- Job: close off the tower's foot behind a laser scanner, in the 45 mm slot between a robot's deck and its tower.
- Datum: robot's centre on the deck's top; x sideways, y ahead.
- The scanner stands at y 182 and must see 270 degrees, so nothing may pass the lines that run back from it at 45 degrees.
- Inside are the tower's tubes, out to x ±110 and y 30, and their foot plates, with corners at x ±58, y 78.
- The deck has tapped M4 holes at (0, 100) and (±138, -20).
- Side covers lie at x ±153 and screw on at y -14, 23 up. Their slots end at y 1.
- It carries no load but a passing hand. Shop floor, visible, 100 a year.

Two limits shape the plan: the scanner's view in front and the tower's foot behind. A V with a blunt nose fits between them. The nose is 56 wide at y 115, and the flanks run back to x ±153 at y 1. They stay at least 19 mm behind the edge of the view and about 5 mm clear of tubes and foot plates.

One strip of 1.9 mm aluminium, cut by laser and folded, makes the whole wall, and the bends stiffen it. It is painted white. It is 44 high, 1 mm less than the slot: at the full 45 nothing would be left for paint and the error of the tabs' folds, and the tower's underside could bind on it.

Three tabs turn inward at the bottom and take the deck's screws, so no fastener stands in the scanner's view. The ends run on to y -34, past the side covers' slots, and each has a hole for a clinch nut that holds the cover.

The model, in build123d:

```python
"""Neck wall. Closes the scan slot, and leaves the scanner 270 degrees.

The origin lies on the floor under the robot's centre: the deck's top is at z 322, and y runs backward, against the brief's.
"""

from build123d import *

ALU = 1.9
ALU_R = 2
CLEAR = {3: 3.4, 4: 4.5, 5: 5.5, 6: 6.6, 8: 9, 10: 10.5}
CLINCH_HOLE = {4: 5.4, 5: 6.4}
HALF_WIDTH, SIDE_T = 158, 5
INNER_X = HALF_WIDTH - SIDE_T
DECK_Z = 322
SILL_Z = 367
NECK_GAP = 1  # room under the tower for paint and the error of the tabs' folds
NECK = [(28, -115), (INNER_X, -1), (INNER_X, 34)]  # half the plan of the wall behind the scan slot
NECK_SCREW = (14, 345)
NECK_TAB_SCREWS = [(0, -100), (-138, 20), (138, 20)]
TAB_H = 28
SIDES = (1, -1)
UP = (0, 0, 1)


def at(point, up=UP, along=None):
    """A place whose z points along up."""
    return Location(Plane(point, x_dir=along, z_dir=up))


def both(half):
    """A whole outline from its half at +x."""
    return [*half, *[(-x, y) for x, y in reversed(half)]]


def bent(points, t, r):
    """Section of bent sheet. The points run along one face and the metal lies to their left; r is the inside radius."""
    points = [Vector(p) for p in points]
    ways = [(b - a).normalized() for a, b in zip(points, points[1:])]
    lefts = [Vector(-way.Y, way.X) for way in ways]
    mitres = [lefts[0], *[(a + b) / (1 + a.dot(b)) for a, b in zip(lefts, lefts[1:])], lefts[-1]]
    far = [p + mitre * t for p, mitre in zip(points, mitres)]
    outside = [a.cross(b).Z > 0 for a, b in zip(ways, ways[1:])]
    with BuildSketch() as section:
        with BuildLine():
            FilletPolyline(points, radius=[r + t if o else r for o in outside])
            FilletPolyline(far, radius=[r if o else r + t for o in outside])
            Line(points[0], far[0])
            Line(points[-1], far[-1])
        make_face()
    return section.sketch


def add_flange(corner, out, rise, width, height, t=ALU, r=ALU_R):
    """Adds a square flange, with round-ended reliefs, to the piece being built. corner: the middle of its outer corner line."""
    face = Plane(corner, x_dir=out, z_dir=rise)
    with BuildSketch() as notch:
        Rectangle(2 * (r + t), width + 2 * t)
        with Locations((0, (width + t) / 2), (0, -(width + t) / 2)):
            SlotOverall(2 * (r + 2.5 * t), t)
    extrude(face * notch.sketch, t, dir=rise, mode=Mode.SUBTRACT)
    across = Plane(corner, x_dir=out, z_dir=Vector(out).cross(Vector(rise)))
    extrude(across * bent([(-r - 2 * t, 0), (0, 0), (0, height)], t, r), width / 2, both=True)


def add_holes(d, points, along, reach=6):
    """Adds holes through the one wall that each point lies on."""
    with Locations(*[at(p, along) for p in points]):
        Cylinder(d / 2, 2 * reach, mode=Mode.SUBTRACT)


with BuildPart() as wall:
    extrude(Plane.XY.offset(DECK_Z) * bent(both(NECK[::-1])[::-1], ALU, ALU_R), SILL_Z - NECK_GAP - DECK_Z, dir=(0, 0, 1))
    add_flange((0, NECK[0][1], DECK_Z), (0, 0, -1), (0, 1, 0), 30, TAB_H)
    for s in SIDES:
        add_flange((s * INNER_X, NECK_TAB_SCREWS[1][1], DECK_Z), (0, 0, -1), (-s, 0, 0), 2 * (NECK[2][1] - NECK_TAB_SCREWS[1][1]), TAB_H)
    add_holes(CLEAR[4], [(x, y, DECK_Z) for x, y in NECK_TAB_SCREWS], (0, 0, 1))
    add_holes(CLINCH_HOLE[4], [(s * INNER_X, *NECK_SCREW) for s in SIDES], (1, 0, 0))

result = wall.part
```
